- Cover of a 35 kg drone battery. The pack is lifted by it and hangs from it in the bay.
- Datum: top edge of the metal case, 336 x 160 mm. A 4 mm deck lies on it and reaches out to y = 141.3, ±72.3 mm wide, for the plug. M4 threads at (±160, ±72).
- Switchgear rises to z = 40.
- Stops in the bay: tops at z = -26, from |x| = 163.2 outward, 59 and 79 mm wide with 4 mm corner radii.
- Handle: two M6 threads at (±133, 0), 340 N.
- Gauge: 104 x 24 mm board. A silicone keypad between it and the lid has five 6 mm light pips and a 20 mm button in a row, and its 1 mm web closes their openings from below.
- Plugging in lifts the deck with up to 340 N; the lid must hold it down.
- Worst load on the stops: 1.1 kN. Rain; must not feed a fire.
- 400 a year.

Skirt, plug nose, posts and gauge openings in one piece would take long to mill. At 400 a year a mould pays, and all of it opens up or down, so a two-plate mould suffices, with 1° of draft on the walls. Glass-filled PA6 of V0 grade is stiff and puts itself out.

The lid is 346 x 169.8 mm with 3 mm walls. Its skirt hangs 26 mm below the case's top edge, sheds rain and lands on the stops. The rim presses them with 1,100 N / 366 mm² = 3 MPa.

At the corners the top steps down to z = 7, so short M4 screws reach the case. Their holes are 4.8 mm, because a moulding's length scatters over the 320 mm between them. Four cross-shaped posts end 0.3 mm above the deck, two of them close to the plug, and stop it from lifting. Two small bosses carry the gauge's board. The top is dished, which leaves room for fingers under the handle.

The part in CadQuery (millimetres):

```python
"""Pack lid. The case's top edge, z = 0 in the brief, lies at z = 120 here."""

import math
import cadquery as cq

CLEARANCE = {3: 3.4, 4: 4.5, 5: 5.5, 6: 6.6, 8: 9}
SHELL_Z = (-222, 120)
PORT = (160, 72)
PACK_DECK_T = 4
LID, LID_R, LID_T, LID_Z, LEDGE_Z, DRAFT = (346, 169.8), 11, 3, (94, 179), 127, 1
LID_END, LID_NOTCH, LID_BEVEL = 163.5, (152, 64), 4
LID_HOLE = 4.8  # ISO 273 coarse for M4: it takes up the scatter of the moulded lid's length
LID_RIB, LID_RIB_Y, LID_RIB_Z = (152, 3), 81.5, (170, 178)
LID_GUSSET, LID_GUSSETS_X = (2, 18), (48, 54, 60)
LID_POSTS, LID_POST = ((61, 92), (70, -70)), (7.5, 1.3, 55)  # the lid's posts, which hold the deck down when the plug mates
DISH, GROOVE, GROOVE_PITCH, GROOVES = (590, 13), (2.5, 0.8), 6, 42
DISPLAY, DISPLAY_Z, DISPLAY_Y = (66, 44, -50), 165, -67
BUTTON_X, BUTTON_D, LAMP_X, PIP_D = 22, 20, (-38, -27, -16, -5, 6), 6
GAUGE_Z = 153.5
GAUGE_SCREWS = 47
PLUG_NOSE = [(122, 76, 145, 14), (154, 75.4, 144.4, 14), (168, 62, 118, 6)]  # height, half length, reach, corner
GRIP, GRIP_BARS = (56, 4.5), 4  # the ribbed panel in the slope of the plug's nose
HANDLE = (31.75, 6.35)
HANDLE_FOOT = 42
HANDLE_SCREW = 133
SIDES = (-1, 1)


def four(x, y):
    return [(a * x, b * y) for a in SIDES for b in SIDES]


def level(z):
    """A level workplane at height z."""
    return cq.Workplane("XY", origin=(0, 0, z))


def holes(z, points, d, depth):
    """Cutters for holes that go down from height z."""
    return level(z).pushPoints(points).circle(d / 2).extrude(-depth)


def shape(z, points, radius=0):
    """A closed level outline, with all of its corners rounded alike."""
    outline = cq.Wire.makePolygon([cq.Vector(x, y, z) for x, y in points], close=True)
    return outline.fillet2D(radius, outline.Vertices()) if radius else outline


def pocket(points, radius, top, floor, draft):
    """A cutter that narrows from its outline at the top down to its floor."""
    rim = shape(top, points, radius)
    foot = rim.offset2D(-(top - floor) * math.tan(math.radians(draft)), "intersection")[0]
    return cq.Workplane(obj=cq.Solid.makeLoft([rim, foot.translate(cq.Vector(0, 0, floor - top))]))


def mirrored(half):
    """A whole outline from its half on +y."""
    return [*half, *[(x, -y) for x, y in half[::-1] if y]]


PACK_DECK_Z = SHELL_Z[1] + PACK_DECK_T


def nose_plan(half, reach, corner, root):
    return [(half, root), (half, reach - corner), (half - corner, reach), (corner - half, reach), (-half, reach - corner), (-half, root)]


def dish(drop):
    """All that lies above the lid's dished top, when that is lowered by drop."""
    ball = level(LID_Z[1] - DISH[1] + DISH[0]).sphere(DISH[0] + drop)
    return level(LID_Z[1] - drop).box(2 * LID[0], 2 * LID[0], 20, centered=(True, True, False)).union(ball)


def lid_form(inset):
    """The lid as a solid block, or with inset the room inside it."""
    wide, narrow, back = DISPLAY
    top = LID_Z[1] + 1
    edge = LID[1] / 2 + 5
    plan = cq.Sketch().rect(LID[0] - 2 * inset, LID[1] - 2 * inset).vertices().fillet(LID_R - inset)
    form = level(LID_Z[0]).placeSketch(plan).extrude(top - LID_Z[0], taper=DRAFT).cut(dish(inset))

    corners = mirrored([(LID[0], LID[1]), (LID_NOTCH[0] - inset, LID[1]), (LID_NOTCH[0] - inset, LID_NOTCH[1] - inset), (LID_END - inset, LID_NOTCH[1] - inset)])
    step = pocket(corners, 4, top, LEDGE_Z - inset, DRAFT)
    bevel = (
        cq.Workplane(cq.Plane(origin=(LID_END - LID_BEVEL, 0, LID_Z[1]), xDir=(0, 1, 0), normal=(1, 0, 1)))
        .workplane(offset=-inset)
        .rect(2 * LID[1], 100)
        .extrude(100)
    )
    for cutter in (step, bevel):
        form = form.cut(cutter).cut(cutter.mirror("YZ"))

    bay = [(wide + 1.2 * inset, -edge), (narrow + 0.6 * inset, back + inset), (-narrow - 0.6 * inset, back + inset), (-wide - 1.2 * inset, -edge)]
    form = form.cut(pocket(bay, 3, top, DISPLAY_Z - inset, 5))

    rows = [(z - inset * k / 2, half - inset * (1, 1, 0.5)[k], reach - inset * (1, 1, 0.3)[k], corner - inset / 2) for k, (z, half, reach, corner) in enumerate(PLUG_NOSE)]
    nose = cq.Solid.makeLoft([shape(z, nose_plan(half, reach, corner, LID[1] / 2 - 3 - inset)) for z, half, reach, corner in rows], True)
    return form.union(cq.Workplane(obj=nose))


def under_plug_nose():
    """The notch in the lid's skirt under the plug."""
    z, half, reach, corner = PLUG_NOSE[0]
    lean = (z - LID_Z[0]) * math.tan(math.radians(DRAFT))
    plan = nose_plan(half + lean + 0.3, reach + lean + 0.3, corner, LID[1] / 2 - 10)
    return level(LID_Z[0]).polyline(plan).close().extrude(z - LID_Z[0], taper=DRAFT)


def lid_room():
    """The inside of the lid, less the two bosses of the gauge board and the four posts."""
    wide, thick, high = LID_POST
    spread = 2 * high * math.tan(math.radians(DRAFT / 2))
    bars = [
        cq.Workplane("XY").rect(x, y).workplane(offset=high).rect(x + spread, y + spread).loft()
        for x, y in ((wide, thick), (thick, wide))
    ]
    post = bars[0].union(bars[1])
    bosses = (
        level(GAUGE_Z)
        .pushPoints([(s * GAUGE_SCREWS, DISPLAY_Y) for s in SIDES])
        .circle(3.2)
        .circle(1.15)
        .extrude(DISPLAY_Z - LID_T + 1 - GAUGE_Z)
    )
    room = lid_form(LID_T).union(under_plug_nose()).cut(bosses)
    for x, y in LID_POSTS:
        for s in SIDES:
            room = room.cut(post.translate((s * x, y, PACK_DECK_Z + 0.3)))
    return room


grooves = (
    level(DISPLAY_Z - 1)
    .rarray(GROOVE_PITCH, 1, GROOVES, 1)
    .rect(GROOVE[0], LID[1] - 12)
    .extrude(20)
    .cut(level(DISPLAY_Z - 1).rarray(2 * HANDLE_SCREW, 1, 2, 1).rect(HANDLE_FOOT + 14, HANDLE[0] + 16).extrude(20))
    .cut(level(DISPLAY_Z - 1).center(0, -LID[1] / 2).rect(2 * DISPLAY[0] - 6, LID[1] + 2 * DISPLAY[2] + 8).extrude(20))
    .intersect(dish(GROOVE[1]))
)

foot, brow = [cq.Vector(0, reach, z) for z, _, reach, _ in PLUG_NOSE[1:]]
slope = cq.Plane(
    origin=(foot + brow) * 0.5 - cq.Vector(0, 0, GROOVE[1]),
    xDir=cq.Vector(1, 0, 0),
    normal=cq.Vector(1, 0, 0).cross(foot - brow),
)
low, high = LID_RIB_Z

rib = level(low).center(0, LID_RIB_Y).rect(*LID_RIB).extrude(high - low, taper=DRAFT)
lid = lid_form(0).union(rib)
for x in [s * x for x in LID_GUSSETS_X for s in SIDES]:
    gusset = (
        cq.Workplane("YZ", origin=(x, 0, 0))
        .polyline([(LID_RIB_Y - LID_GUSSET[1], low), (LID_RIB_Y, low), (LID_RIB_Y, high)])
        .close()
        .extrude(LID_GUSSET[0] / 2, both=True)
    )
    lid = lid.union(gusset)
lid = lid.cut(lid_room()).cut(grooves)

for bar in cq.Workplane(slope).rarray(1, GROOVE_PITCH, 1, GRIP_BARS).rect(*GRIP).vals():
    lid = lid.cut(cq.Workplane(obj=cq.Solid.extrudeLinear(bar, [], cq.Vector(0, 0, LID_T))))

lid = (
    lid.cut(holes(LEDGE_Z, four(*PORT), LID_HOLE, LID_T))
    .cut(holes(LID_Z[1], [(s * HANDLE_SCREW, 0) for s in SIDES], CLEARANCE[6], LID_T))
    .cut(holes(DISPLAY_Z, [(x, DISPLAY_Y) for x in LAMP_X], PIP_D + 0.5, LID_T))
    .cut(holes(DISPLAY_Z, [(BUTTON_X, DISPLAY_Y)], BUTTON_D + 0.6, LID_T))
)

result = lid
```
